A robot's base joint ends its travel against a rubber pad, and this is the hard core inside that pad. Measure from the machined seat on the iron base, upward.

The seat has a slot 8 mm deep, 20.1 mm wide along the blow and 40 mm long across it. Two M6 threads in its floor stand 14 mm apart across the blow. The rubber is bonded round the core and measures 44 mm along the blow, 38 mm across and 12 mm high, with an 11 mm hole over each thread to let its screw in. Nothing may stand above it.

In slow overruns only the rubber works. In a runaway a 22 mm steel pin, whose lower end hangs 2 mm above the seat, crushes the rubber and bends against the core with up to 21 kN, from either side. Coolant splash is possible. Quantity: 400 a year.

The core must pass 21 kN from the pin into the slot's wall and leave rubber at both struck ends. A block of C45 bright flat bar does that: 20 mm along the blow, 30 across and 18 high. It fits the slot with 0.1 mm of play, stands 8 mm deep in it and 10 mm above the seat. The pad keeps (44 − 20) / 2 = 12 mm of rubber at each end and 2 mm on top.

The weakest section lies above the seat, where two 11 mm counterbores leave 410 mm², so shear is at most 21,000 / 410 = 51 MPa. The slot's wall sees 21,000 / (30 × 8) = 88 MPa on average.

The bending pin can press on the block's top edge, 10 mm above the seat, so the blow also bends and tips the block. At the seat the bending is 21,000 × 10 / 1,980 mm³ = 106 MPa, which C45 bears with ease. Tipped, the block leans on the upper 4 mm of the wall, with 21,000 / (30 × 4) = 175 MPa, and on the 4 mm of floor beside it. The screws then hold 21 kN × 12 mm = 252 N m at a lever of 8 mm, or 15.8 kN each. An M6 of class 12.9 has a proof load of 19.5 kN; one of class 8.8 has only 11.7 kN and must not be fitted here.

The screw heads sink in 11 mm counterbores, 6 mm deep, and end level with the block's top. That leaves 12 mm of steel under them. The block is faced, drilled and counterbored in one milling job.

CAD program (build123d, mm):

```python
"""Base block."""

import math
from dataclasses import dataclass
from build123d import *

def polar(r, angle, about=(0, 0)):
    return about[0] + r * math.cos(math.radians(angle)), about[1] + r * math.sin(math.radians(angle))


def corners(wide, high, about=(0, 0)):
    return [(about[0] + a * wide / 2, about[1] + b * high / 2) for a, b in ((1, 1), (-1, 1), (-1, -1), (1, -1))]


PITCH = {3: 0.5, 4: 0.7, 5: 0.8, 6: 1, 8: 1.25, 10: 1.5, 12: 1.75}
CLEARANCE = {3: 3.4, 4: 4.5, 5: 5.5, 6: 6.6, 8: 9, 10: 11, 12: 13.5}
HEADS = {  # across, high, key
    "ISO4762": {3: (5.5, 3, 2.5), 4: (7, 4, 3), 5: (8.5, 5, 4), 6: (10, 6, 5), 8: (13, 8, 6), 10: (16, 10, 8), 12: (18, 12, 10)},
    "ISO7380": {3: (5.7, 1.65, 2), 4: (7.6, 2.2, 2.5), 5: (9.5, 2.75, 3), 6: (10.5, 3.3, 4)},
}
CENTRE = [(0, 0)]


@dataclass
class Screws:
    """Like screws in one pattern; grip is the thickness that they clamp. Cap screws are class 12.9, zinc flake; all without a lock nut go in with thread locker."""

    d: int
    length: float
    grip: float
    spots: list
    kind: str = "ISO4762"

    @property
    def hole(self):
        return CLEARANCE[self.d]

    @property
    def sink(self):
        return math.ceil(HEADS[self.kind][self.d][0] + 1)

    @property
    def depth(self):
        return math.ceil(self.length - self.grip + 3 * PITCH[self.d] + 0.5)


@dataclass
class Stop:
    """A rubber pad on a block of bright flat bar, which stands in a slot; sizes along the blow, across it, and up."""

    pad: tuple
    block: tuple
    screws: Screws

    @property
    def slot(self):
        return self.block[0] + 0.1, self.block[1] + 10

    @property
    def heads(self):
        return top(self.screws.grip - STOP_SUNK)


STOP_SUNK = 8
BASE_PAD = (44, 38, 12)
BASE_STOP = Stop(BASE_PAD, (20, 30, 18), Screws(6, 25, 12, [(0, -7), (0, 7)]))
DOWN = (Align.CENTER, Align.CENTER, Align.MAX)


def top(z):
    return Plane.XY.offset(z)


def on(face, spots=CENTRE, about=(0, 0), turn=0):
    """Places on a face; a spot has the piece's two other coordinates."""
    k = max(range(3), key=lambda i: abs(tuple(face.z_dir)[i]))
    points = [polar(math.hypot(*p), math.degrees(math.atan2(p[1], p[0])) + turn, about) for p in spots]
    return [Plane((*p[:k], tuple(face.origin)[k], *p[k:]), face.x_dir, face.z_dir).location for p in points]


def bore(places, d, depth, lead=0, above=0):
    """Holes from the places down, with a lead-in; above cuts upward from them too, here for the screws' heads."""
    with Locations(*places if isinstance(places, list) else [places]):
        with Locations((0, 0, above)):
            Cylinder(d / 2, depth + above, align=DOWN, mode=Mode.SUBTRACT)
        if lead:
            Cone(d / 2 - lead, d / 2 + lead, 2 * lead, align=DOWN, mode=Mode.SUBTRACT)


def drill(face, screws, about=(0, 0), turn=0, depth=None, sunk=0):
    """Clearance holes from the face under the heads, which may lie sunk in the piece."""
    places = on(face, screws.spots, about, turn)
    bore(places, screws.hole, depth or screws.grip)
    if sunk:
        bore(places, screws.sink, 0, above=sunk)


def outline(points, plane=Plane.XY):
    """A face through the corners (u, v) or (u, v, radius)."""
    edges, ends = [], []
    for before, corner, after in zip(points[-1:] + points[:-1], points, points[1:] + points[:1]):
        p = Vector(*corner[:2])
        if len(corner) == 2 or not corner[2]:
            ends.append((p, p))
            continue
        a, b = (Vector(*before[:2]) - p).normalized(), (Vector(*after[:2]) - p).normalized()
        half = math.acos(a.dot(b)) / 2
        ends.append((p + a * corner[2] / math.tan(half), p + b * corner[2] / math.tan(half)))
        edges.append(Edge.make_three_point_arc(ends[-1][0], p + (a + b).normalized() * corner[2] * (1 / math.sin(half) - 1), ends[-1][1]))
    edges += [Edge.make_line(a[1], b[0]) for a, b in zip(ends, ends[1:] + ends[:1]) if (a[1] - b[0]).length > 1e-6]
    face = Face(Wire(edges))
    return plane * (face if face.normal_at().Z > 0 else -face)


def stop_block_outline(stop):
    return outline(corners(*stop.block[:2]), top(-STOP_SUNK))


stop = BASE_STOP

with BuildPart() as block:
    extrude(stop_block_outline(stop), amount=stop.block[2])
    drill(stop.heads, stop.screws, sunk=stop.block[2] - stop.screws.grip)

result = block.part
```
